Two of these end the tube sections of a lifting column, and each carries the next part up. We need 160 a year. Heights count from the joint face, downward.

- Tube below: 152.4 mm outside, 6.35 mm wall, up to 1% large. Its end lies 10 mm under the joint face. The joint to it is permanent.
- Part above: a 190 mm round face with a spigot of 153.6 mm diameter, 3 mm long, which must centre in this piece. Eight M10 tapped holes lie on a 172 mm circle, the first at 22.5° from the x axis; cap screws with 16 mm heads enter them from below.
- Load: 2.5 kN m of bending, which reverses whenever the jib swings half a turn.

Reversing bending is the hard part: a weld inside only would be pulled open at its root on every half turn. So the ring is welded to the tube on both sides.

Inside, a lip of 149 mm bore rests on the tube's end and leaves 4.6 mm of the wall free for a weld all round. Outside, the screw heads come within 1.8 mm of the tube, so a full ring of weld has no room. Eight fillets, 36 mm long, sit midway between the heads.

The socket is 154.4 mm wide for large tube. The recess above has the same diameter, which still lets the 153.6 mm spigot in after the weld has shrunk it a little. It is 3.5 mm deep, so the faces meet before the spigot bottoms.

The ring is cut from S235 plate, turned on both sides to 22 mm thick and drilled 11 mm. At 190 mm it matches the face above and just covers the heads.

The part in CadQuery (millimetres):

```python
"""Column flange. It is welded on both sides: its lip, which sits on the tube's end, all round from inside, and its underside by eight fillets,
5 mm by 36 long, midway between the screw heads, which lie close to the tube. Here z runs upward from the underside; the joint face is z = 22."""

import cadquery as cq

CLEARANCE = {4: 4.5, 5: 5.5, 6: 6.6, 8: 9, 10: 11, 12: 13.5}  # ISO 273
SOCKET_D = 154.4
SOCKET_DEPTH = 10
SPIGOT_H = 3
FLANGE_LIP = 149
FLANGE_D, FLANGE_T, FLANGE_PCD = 190, 22, 172
BOLTS, BOLT_OFFSET = 8, 22.5


def steps(*rows):
    """Corners of a stepped contour from rows of (diameter, from z, to z)."""
    return [corner for d, z0, z1 in rows for corner in ((d / 2, z0), (d / 2, z1))]


seat, recess = FLANGE_T - SOCKET_DEPTH, FLANGE_T - SPIGOT_H - 0.5
flange = (
    cq.Workplane("XZ")
    .polyline(steps((FLANGE_D, 0, FLANGE_T), (SOCKET_D, FLANGE_T, recess), (FLANGE_LIP, recess, seat), (SOCKET_D, seat, 0)))
    .close()
    .revolve(360, (0, 0, 0), (0, 1, 0))
    .faces("<Z or >Z")
    .edges()
    .chamfer(0.8)
    .faces(">Z")
    .workplane(origin=(0, 0, FLANGE_T))
    .polarArray(FLANGE_PCD / 2, BOLT_OFFSET, 360, BOLTS)
    .hole(CLEARANCE[10])
)

result = flange
```
